Each rear wheel of a tow tractor runs on two sealed 6206 ball bearings, and this part keeps their inner rings apart on a fixed 30 mm axle. The hub's shoulder holds the outer rings 38 mm apart, in a bore of 54 mm between them. A lock nut clamps both inner rings and the part against the axle's shoulder with about 15 kN. The inner rings' faces reach out to about 40 mm diameter, and beyond that the part would rub on the seals. The part stands still while the hub turns round it; 300 are needed a year.

If the sleeve were shorter than the hub's shoulder, the nut would squeeze the balls sideways. So its length is 38 mm, equal to the distance between the outer rings, and both ends are faced square. The nominal size alone doesn't ensure this: at a general tolerance of ±0.3 mm, the sleeve could be shorter than the shoulder by more than the bearings' play of about 0.1 mm. The sleeve must be held to 38.00 to 38.05 mm and the hub's shoulder to 37.95 to 38.00 mm, and the second bearing is pressed in only until its inner ring meets the sleeve.

The bore is 30.2 mm, an easy slide over the axle. The outside is 38 mm, which keeps it on the inner rings' faces and clear of the seals, with 8 mm of room to the hub all round.

Clamping puts 15,000 N on a wall of 418 mm², or 36 MPa. Plain S235 tube carries that, so no better steel is needed. At the ends, the sleeve's 0.5 mm chamfers and the inner rings' own 1 mm corners leave a contact ring from 32 to 37 mm diameter, about 271 mm², at 55 MPa, which S235 carries too. The chamfers also keep burrs away from the bearing faces. The piece is turned from tube, and the sealed bearings at both ends make a coating unnecessary.

CAD program (CadQuery, mm):

```python
"""Wheel spacer."""

import cadquery as cq

REAR_BEARINGS = (24, 78)
REAR_BEARING_W = 16


def turned(*points):
    """Revolves a half section (radius, z) about z."""
    return cq.Workplane("XZ").polyline(points).close().revolve(360, (0, 0), (0, 1))


def sleeve(bore_d, d, length):
    """A spacer sleeve with broken edges."""
    r, c = bore_d / 2, 0.5
    return turned((r, c), (r + c, 0), (d / 2 - c, 0), (d / 2, c), (d / 2, length - c), (d / 2 - c, length), (r + c, length), (r, length - c))


spacer = sleeve(30.2, 38, REAR_BEARINGS[1] - REAR_BEARINGS[0] - REAR_BEARING_W)

result = spacer
```
